Each stator tooth of a 230 V servo motor carries one coil, and the end turns must be kept off the steel at both ends of the tooth. This piece does that, and at the rear end also carries a circuit board over the coils. Datum: the end face of the steel, Z outward; radii from the motor axis.

- Tooth: 4.2 mm wide, end at radius 25.96 mm; bore at radius 15.5 mm; teeth every 30 degrees.
- After winding, a ring with notches just as wide as the teeth and as deep as their ends slides over along Z.
- The slot's insulating film stands 2.3 mm past the steel.
- Coil: 0.6 mm wire, 1.9 mm thick near the bore, 3.7 mm near the tooth's end, wound tight over the piece.
- Board: underside at Z 6.8.
- Winding up to 155 C, soldered nearby, then soaked in resin, which also fixes the piece.
- 480,000 a year.

Soldering heat and 155 C in service rule out ordinary nylon. PPS with 40% glass stands both and fills thin sections, and the volume calls for moulding.

The shape is a spoke with a wall at each end. The spoke is as wide as the tooth and 2.7 mm high, so the turns cross 0.4 mm above the film's edge; its upper edges have a 0.4 mm radius for the wire. At the bore a fence 5 mm high holds turns that reach 2.7 + 1.9 = 4.6 mm. It is 7.8 mm wide, which leaves about 0.6 mm to its neighbour.

At the outer end a post rises to 6.8 mm and carries the board, 0.4 mm above the highest turns. It is 4.0 mm wide and stops at radius 25.85 mm, which leaves the notched ring about 0.1 mm free on each side and at the end. A post as wide as the tooth that stopped at radius 25.92 mm would leave no room at the sides and under 0.05 mm at the end, no more than a moulding of this size varies, so the ring could jam on the post or shave it. For the same reason the full-width spoke ends inside the post at radius 25.1 mm, 0.1 mm short of the notches. The post is 0.88 mm thick, which keeps its inner face at radius 24.97 mm, clear of the turns. The spoke is hollow from below, 1.6 mm deep, with walls of about 1 mm that cool evenly.

CAD program (FreeCAD, mm):

```python
"""End insulator. A cap for one end of a tooth: a hollow spoke under the end turns, a fence at the bore, and a post that carries the circuit board."""

import math
import FreeCAD as App
import Part
from FreeCAD import Vector

TOOTH_W = 4.2
TIP_R = 16.4
TOOTH_END = 25.95
TOOTH_CORNER = 0.3
SPOKE_H, FENCE_T, FENCE_W, FENCE_H, INSULATOR_H, POST_T = 2.7, 0.9, 7.8, 5, 6.8, 0.88


def tapered_block(x, length, width, corner, height, taper):
    """A block centred on (x, 0) with rounded corners, narrowing upwards by taper degrees a side."""
    u, v = length / 2 - corner, width / 2 - corner
    centres = [(x + u, v), (x - u, v), (x - u, -v), (x + u, -v)]
    wires = []
    for z in (0, height):
        radius = corner - z * math.tan(math.radians(taper))
        arcs = [Part.makeCircle(radius, Vector(cx, cy, z), Vector(0, 0, 1), 90 * i, 90 * (i + 1))
                for i, (cx, cy) in enumerate(centres)]
        edges = []
        for i, arc in enumerate(arcs):
            following = arcs[(i + 1) % 4]
            edges += [arc, Part.makeLine(arc.valueAt(arc.LastParameter), following.valueAt(following.FirstParameter))]
        wires.append(Part.Wire(edges))
    return Part.makeLoft(wires, True, True)


POST_PLAY = 0.1  # on each side and at the end: the notched ring has to pass over the post
POST_W, POST_END = TOOTH_W - 2 * POST_PLAY, TOOTH_END - POST_PLAY
SPOKE_END = 25.1  # inside the post, short of the ring's notches

spoke_start = TIP_R - FENCE_T / 2
part = Part.makeBox(SPOKE_END - spoke_start, TOOTH_W, SPOKE_H, Vector(spoke_start, -TOOTH_W / 2, 0))
part = part.makeFillet(0.4, [e for e in part.Edges if e.CenterOfMass.z > SPOKE_H - 0.01 and e.BoundBox.XLength > 1])

for back, thickness, width, height in ((TIP_R, FENCE_T, FENCE_W, FENCE_H), (POST_END, POST_T, POST_W, INSULATOR_H)):
    part = part.fuse(tapered_block(back - thickness / 2, thickness, width, TOOTH_CORNER, height, 0.55)).removeSplitter()

pocket = tapered_block((TIP_R + POST_END - POST_T) / 2, POST_END - POST_T - TIP_R - 0.4, TOOTH_W - 2, 0.5, SPOKE_H - 1.1, 2)

result = part.cut(pocket).removeSplitter()
Part.show(result)
```
